Upper case part of a small servo: it mounts the servo, guides its output and steadies its gear pins. Datum: seam with the case below z = 0, mid-length x = 0, axes on the centreline.

- Case below: 20 x 8.2 mm. Its keys, 0.5 mm high, stand 3.05 to 3.5 mm off centre on both sides, at x = -3.675 (1.2 mm long) and 5.7 (2.6 mm long).
- Mount: face at z = 0, two screws 24 mm apart, 1.8 mm holes.
- Output at x = -5.8: wheel 6.16 mm across, top at z = 5.6; above it a 3.96 mm journal, with the horn from z = 8.6. Up to 28 N sideways.
- A 57 degree lug on the output, radius 2.73 mm, top at z = 7.45, pointing to -x at mid-travel, must be stopped between 92 and 100 degrees each way, at 88 mN·m.
- Pin tips: 1 mm at x = -1.55, z = 6.65, 34 N; 0.8 mm at x = 2.45, z = 3.35. Gears below them end at z = 5.6 and 2.2, in pinions 3.48 and 3.28 mm across; their wheels are 5.83 mm across up to z = 2.2 and 6.38 mm up to z = 0.1.
- Four 0.9 mm self-tapping screws, x = ±8.75, y = ±2.8, reach z = 3.1.
- Transparent, 200,000 a year.

Output bearing and pin seats have to line up, so one core forms them all in a single moulding of transparent ABS, parted under the ears.

The bearing is a plain 4 mm bore through the 1.05 mm roof of the tower, which gives the journal 0.04 mm of play. Pin seats are 0.01 mm over their pins. The short pin's seat hangs down on a 2 mm boss to z = 2.3, leaving its gear 0.1 mm of end play.

For the stop I fill 113 degrees of the tower with a block. With the 57 degree lug that leaves 190 degrees, or 95 each way. The block's underside, 0.1 mm above the wheel, also takes a pull on the horn.

The ears are 1 mm thick, with a 0.25 mm blend at their roots. Screws cut their own thread in 0.7 mm pilots, 3.3 mm deep. The long pin's seat bears about 45 MPa at stall, near the material's yield, and has to be tested.

The model, in FreeCAD:

```python
"""Top cover. z = 0 is the upper seam."""

import FreeCAD as App
import Part
from FreeCAD import Vector
from math import atan2, cos, degrees, hypot, radians, sin, sqrt, tan

LENGTH, WIDTH, HEIGHT = 20, 8.2, 19.3
BOTTOM_H, MIDDLE_H = 6.7, 8.5
SEAM = BOTTOM_H + MIDDLE_H
TOP_H = HEIGHT - SEAM
WELL_DEPTH = 3.05
DECK = SEAM - WELL_DEPTH
CORNER_R = 0.6
EDGE_R = 0.3
WALL, END_WALL = 1.05, 1.2
DRAFT = 0.5
SLOPE = tan(radians(DRAFT))
INNER_L, INNER_W = LENGTH - 2 * END_WALL, WIDTH - 2 * WALL
INNER_R = 0.3
FIT = 0.05  # a side, between the case parts
LAP_T = 0.45
LAP_H = 0.5
KEY_L, LIP_L = 1.2, 2.6  # lapped upper seam: two keys beside the last mesh and two lips at the motor locate the top cover
LEAD_IN = 0.15
SCREW_X, SCREW_Y = 17.5, 5.6
SCREW_PILOT_D = 0.7
SCREW_PILOT_DEPTH = 3.3
SCREW_BOSS_R = 1.05
EAR_SPAN, EAR_STRAIGHT, EAR_W, EAR_T, EAR_R = 27.8, 24, 7.8, 1, 1
EAR_HOLE_PITCH, EAR_HOLE_D = 24, 1.8
TOWER_D, TOWER_H = 8.1, 4.5
HUMP_W, HUMP_H = 5.8, 2.8
PIP_D, PIP_A_H, PIP_B_H = 1.6, 0.6, 0.2
EAR_BLEND, HUMP_BLEND, PIP_BLEND = 0.25, 0.4, 0.25
DIMPLE_D, DIMPLE_DEPTH, DIMPLE_AT = 1.9, 0.15, (2.7, -2.3)
STAGE_1_CENTRES = 3.25
STAGE_2_CENTRES = 4
STAGE_5_CENTRES, STAGE_5_WHEEL = 4.25, 19
OUTPUT_X = -5.8
PIN_A_X = OUTPUT_X + STAGE_5_CENTRES
PIN_B_X = PIN_A_X + STAGE_2_CENTRES
MOTOR_X = PIN_B_X + STAGE_1_CENTRES
TRAVEL, OVERTRAVEL = 90, 5  # each way from centre; the stops lie beyond the commanded travel
END_PLAY = 0.1
WHEEL_GAP = 0.2
PAD_H = 0.15
FACE_1, FACE_2, FACE_3, FACE_4, FACE_5 = 0.7, 1, 0.9, 1.9, 3.2
LEVEL_1 = DECK + PAD_H
LEVEL_2 = LEVEL_1 + FACE_1 + WHEEL_GAP
LEVEL_3 = LEVEL_2 + FACE_2 + WHEEL_GAP
LEVEL_4 = LEVEL_3 + FACE_3 + WHEEL_GAP
LEVEL_5 = LEVEL_4 + FACE_4 + WHEEL_GAP
SEAT_B_FACE = LEVEL_4 + FACE_4 + END_PLAY
HUMP_CEILING = LEVEL_5 + FACE_5 + END_PLAY
TOWER_TOP = HEIGHT + TOWER_H
TOWER_CEILING = TOWER_TOP - WALL
WHEEL_ROOM_R = 3.3
TOWER_ROOM_R = 3.2
LUG_ROOM_R = 2.85
PIN_A_D, PIN_A_L, PIN_A_DEPTH = 1, 10, 0.3
PIN_B_D, PIN_B_L, PIN_B_DEPTH = 0.8, 7, 0.6
SEAT_B_D = 2
SEAT_PLAY = 0.01  # a seat that centres; each pin is shut in between two blind holes
BEARING_D, JOURNAL_PLAY = 4, 0.04
JOURNAL_D = BEARING_D - JOURNAL_PLAY
LUG_ANGLE = 3 * 360 / STAGE_5_WHEEL
STOP_R = JOURNAL_D / 2 + 0.12


def polar(radius, angle):
    return Vector(radius * cos(angle), radius * sin(angle), 0)


def arc(x, y, radius, start, end):
    """An arc about (x, y) from one angle to the other, clockwise if end is the smaller."""
    points = [Vector(x, y, 0) + polar(radius, radians(a)) for a in (start, (start + end) / 2, end)]
    return Part.Arc(*points).toShape()


def joined(edges):
    """A closed wire through the edges, with straight lines across the gaps."""
    path = []
    for edge, following in zip(edges, edges[1:] + edges[:1]):
        path.append(edge)
        end, start = edge.lastVertex().Point, following.firstVertex().Point
        if end.distanceToPoint(start) > 1e-6:
            path.append(Part.makeLine(end, start))
    return Part.Wire(path)


def drafted(outline, z, height):
    """The outline at z, drawn up by height and narrowing by the mould's draft."""
    foot = outline(0).translated(Vector(0, 0, z))
    top = outline(SLOPE * height).translated(Vector(0, 0, z + height))
    return Part.makeLoft([foot, top], True, True)


def edges_at(shape, z):
    return [e for e in shape.Edges if abs(e.CenterOfMass.z - z) < 1e-4]


def lead_in(x, y, z, diameter, size=LEAD_IN):
    """Countersinks the mouth of a hole that opens downward."""
    return Part.makeCone(diameter / 2 + size, diameter / 2, size, Vector(x, y, z))


def sector(inner_r, outer_r, middle, angle):
    """A piece of a ring, so many degrees wide about its middle."""
    start, end = middle - angle / 2, middle + angle / 2
    return Part.Face(joined([arc(0, 0, outer_r, start, end), arc(0, 0, inner_r, end, start)]))


def case_outline(inset):
    x, y, r = LENGTH / 2 - CORNER_R, WIDTH / 2 - CORNER_R, CORNER_R - inset
    return joined([arc(x, -y, r, -90, 0), arc(x, y, r, 0, 90), arc(-x, y, r, 90, 180), arc(-x, -y, r, 180, 270)])


def ear_outline(inset):
    """Both mounting ears, as one plate with arched ends."""
    rise = (EAR_SPAN - EAR_STRAIGHT) / 2
    arch_r = (rise ** 2 + (EAR_W / 2) ** 2) / (2 * rise)
    arch_x = EAR_SPAN / 2 - arch_r
    y = EAR_W / 2 - EAR_R
    x = arch_x + sqrt((arch_r - EAR_R) ** 2 - y ** 2)
    a = degrees(atan2(y, x - arch_x))
    edges = []
    for side, turn in ((1, 0), (-1, 180)):
        edges += [
            arc(side * x, -side * y, EAR_R - inset, turn - 90, turn - a),
            arc(side * arch_x, 0, arch_r - inset, turn - a, turn + a),
            arc(side * x, side * y, EAR_R - inset, turn + a, turn + 90),
        ]
    return joined(edges)


def hump_outline(width):
    return joined([arc(PIN_A_X, 0, width / 2, -90, 90), arc(OUTPUT_X, 0, width / 2, 90, 270)])


def gear_room_outline(inset):
    """The top cover's inside, from the output axis to the motor end, between its walls and two screw bosses."""
    boss_x, boss_y = SCREW_X / 2, SCREW_Y / 2
    reach = SCREW_BOSS_R + INNER_R
    # Corner rounds where the bosses meet the side walls and the end wall
    side_y = INNER_W / 2 - INNER_R
    side_x = boss_x - sqrt(reach ** 2 - (boss_y - side_y) ** 2)
    end_x = INNER_L / 2 - INNER_R
    end_y = boss_y - sqrt(reach ** 2 - (boss_x - end_x) ** 2)
    a = degrees(atan2(boss_y - side_y, boss_x - side_x))
    b = degrees(atan2(boss_y - end_y, boss_x - end_x))
    r, boss_r = INNER_R - inset, SCREW_BOSS_R + inset
    x, y = OUTPUT_X + inset, INNER_W / 2 - inset
    return joined([
        Part.makeLine(Vector(x, y, 0), Vector(x, -y, 0)),
        arc(side_x, -side_y, r, -90, -a),
        arc(boss_x, -boss_y, boss_r, 180 - a, 180 - b),
        arc(end_x, -end_y, r, -b, 0),
        arc(end_x, end_y, r, 0, b),
        arc(boss_x, boss_y, boss_r, b - 180, a - 180),
        arc(side_x, side_y, r, a, 90),
    ])


def lips(grow=0, lip_grow=0):
    """The upper seam's lap: the keys fit on their ends and outer faces, the lips on their outer faces only."""
    boxes = []
    for x, length in (((OUTPUT_X + PIN_A_X) / 2, KEY_L + 2 * grow), (MOTOR_X, LIP_L + 2 * lip_grow)):
        for side in (-1, 1):
            y, width = side * (INNER_W + LAP_T) / 2, LAP_T + 2 * grow
            boxes.append(Part.makeBox(length, width, LAP_H + 2 * FIT, Vector(x - length / 2, y - width / 2, 0)))
    return boxes


def domed_pip():
    """The pip over pin A, with a rounded rim and a cove at its foot."""
    radius = PIP_D / 2
    foot_r = radius + 2 * PIP_BLEND
    section = joined([
        Part.makeLine(Vector(0, PIP_A_H, 0), Vector(0, -FIT, 0)),
        Part.makeLine(Vector(foot_r, -FIT, 0), Vector(foot_r, 0, 0)),
        arc(radius + PIP_BLEND, PIP_BLEND, PIP_BLEND, -90, -180),
        arc(radius - PIP_BLEND, PIP_A_H - PIP_BLEND, PIP_BLEND, 0, 90),
    ])
    pip = Part.Face(section).revolve(Vector(0, 0, 0), Vector(0, 1, 0), 360)
    return pip.rotated(Vector(0, 0, 0), Vector(1, 0, 0), 90)


def dowel_pin(diameter, length):
    pin = Part.makeCylinder(diameter / 2, length)
    return pin.makeChamfer(diameter / 10, [e for e in pin.Edges if isinstance(e.Curve, Part.Circle)])


ceiling, hump_top, hump_ceiling = TOP_H - WALL, TOP_H + HUMP_H, HUMP_CEILING - SEAM
cover = drafted(case_outline, 0, TOP_H)
cover = cover.makeFillet(EDGE_R / 2, edges_at(cover, TOP_H))
cover = cover.fuse(drafted(ear_outline, 0, EAR_T)).removeSplitter()
ear_roots = [e for e in cover.Edges if abs(e.CenterOfMass.z - EAR_T) < FIT and abs(e.CenterOfMass.x) < LENGTH / 2]
cover = cover.makeFillet(EAR_BLEND, ear_roots)
for side in (-1, 1):
    cover = cover.cut(Part.makeCylinder(EAR_HOLE_D / 2, EAR_T, Vector(side * EAR_HOLE_PITCH / 2, 0, 0)))

# Hump over pin A, blended into the step and into the tower over the output gear
cover = cover.fuse(drafted(lambda inset: hump_outline(HUMP_W - 2 * inset), TOP_H, HUMP_H)).removeSplitter()
step = [f for f in cover.Faces if isinstance(f.Surface, Part.Plane) and abs(f.CenterOfMass.z - TOP_H) < 1e-4][0]
hump_foot = [w for w in step.Wires if not w.isSame(step.OuterWire)][0]
cover = cover.makeFillet(HUMP_BLEND, hump_foot.Edges)
cover = cover.makeFillet(EDGE_R, edges_at(cover, hump_top))
tower = Part.makeCone(TOWER_D / 2, TOWER_D / 2 - SLOPE * (TOWER_H + WALL), TOWER_H + WALL, Vector(OUTPUT_X, 0, ceiling))
cover = cover.fuse(tower).removeSplitter()
tower_foot = [
    e for e in cover.Edges
    if TOP_H + HUMP_BLEND < e.CenterOfMass.z < hump_top + FIT
    and all(abs(hypot(v.X - OUTPUT_X, v.Y) - TOWER_D / 2) < FIT for v in e.Vertexes)
]
cover = cover.makeFillet(HUMP_BLEND, tower_foot)
cover = cover.makeFillet(EDGE_R, edges_at(cover, TOWER_TOP - SEAM))

# A pip over each pin, and a dimple in the step
cover = cover.fuse(domed_pip().translated(Vector(PIN_A_X, 0, hump_top))).removeSplitter()
cover = cover.fuse(Part.makeCone(PIP_D / 2, PIP_D / 2 - 0.1, PIP_B_H, Vector(PIN_B_X, 0, TOP_H))).removeSplitter()
cover = cover.cut(Part.makeCone(DIMPLE_D / 2 - DIMPLE_DEPTH, DIMPLE_D / 2, DIMPLE_DEPTH, Vector(*DIMPLE_AT, TOP_H - DIMPLE_DEPTH)))

# Gear room, with the seat of pin B hanging into it
cover = cover.cut(drafted(gear_room_outline, 0, ceiling))
seat_h = HEIGHT - WALL - SEAT_B_FACE
cover = cover.fuse(Part.makeCone(SEAT_B_D / 2 - FIT, SEAT_B_D / 2, seat_h, Vector(PIN_B_X, 0, ceiling - seat_h))).removeSplitter()
for x, radius, start, end in (
    (PIN_B_X, WHEEL_ROOM_R, SEAM, LEVEL_4 + END_PLAY),
    (OUTPUT_X, TOWER_ROOM_R, SEAM, HUMP_CEILING),
    (OUTPUT_X, LUG_ROOM_R, HUMP_CEILING, TOWER_CEILING),
):
    cover = cover.cut(Part.makeCone(radius + SLOPE * (end - start), radius, end - start, Vector(x, 0, start - SEAM)))
cover = cover.cut(drafted(lambda inset: hump_outline(HUMP_W - 2 * WALL - 2 * inset), ceiling, hump_ceiling - ceiling))
for lip in lips(SEAT_PLAY / 2, FIT):
    cover = cover.cut(lip)
cover = cover.removeSplitter()

# The block whose two ends stop the output gear's lug, and whose underside takes a pull on the horn
stop_angle = 360 - 2 * (TRAVEL + OVERTRAVEL) - LUG_ANGLE
block = sector(STOP_R, TOWER_ROOM_R - 0.1, 0, stop_angle).extrude(Vector(0, 0, TOWER_CEILING - HUMP_CEILING))
cover = cover.fuse(block.translated(Vector(OUTPUT_X, 0, hump_ceiling))).removeSplitter()

# Output bearing, pin seats and screw pilots
cover = cover.cut(Part.makeCylinder(BEARING_D / 2, WALL, Vector(OUTPUT_X, 0, TOWER_CEILING - SEAM)))
cover = cover.cut(lead_in(OUTPUT_X, 0, TOWER_CEILING - SEAM, BEARING_D))
for x, diameter, mouth, end in (
    (PIN_A_X, PIN_A_D, HUMP_CEILING, PIN_A_L - PIN_A_DEPTH),
    (PIN_B_X, PIN_B_D, SEAT_B_FACE, PIN_B_L - PIN_B_DEPTH),
):
    pin = dowel_pin(diameter + SEAT_PLAY, DECK + end + END_PLAY - mouth)
    cover = cover.cut(pin.translated(Vector(x, 0, mouth - SEAM)))
    cover = cover.cut(lead_in(x, 0, mouth - SEAM, diameter + SEAT_PLAY, diameter / 10))
for x in (-SCREW_X / 2, SCREW_X / 2):
    for y in (-SCREW_Y / 2, SCREW_Y / 2):
        cover = cover.cut(Part.makeCylinder(SCREW_PILOT_D / 2, SCREW_PILOT_DEPTH, Vector(x, y, 0)))
        cover = cover.cut(lead_in(x, y, 0, SCREW_PILOT_D))

result = cover.removeSplitter()
Part.show(result)
```
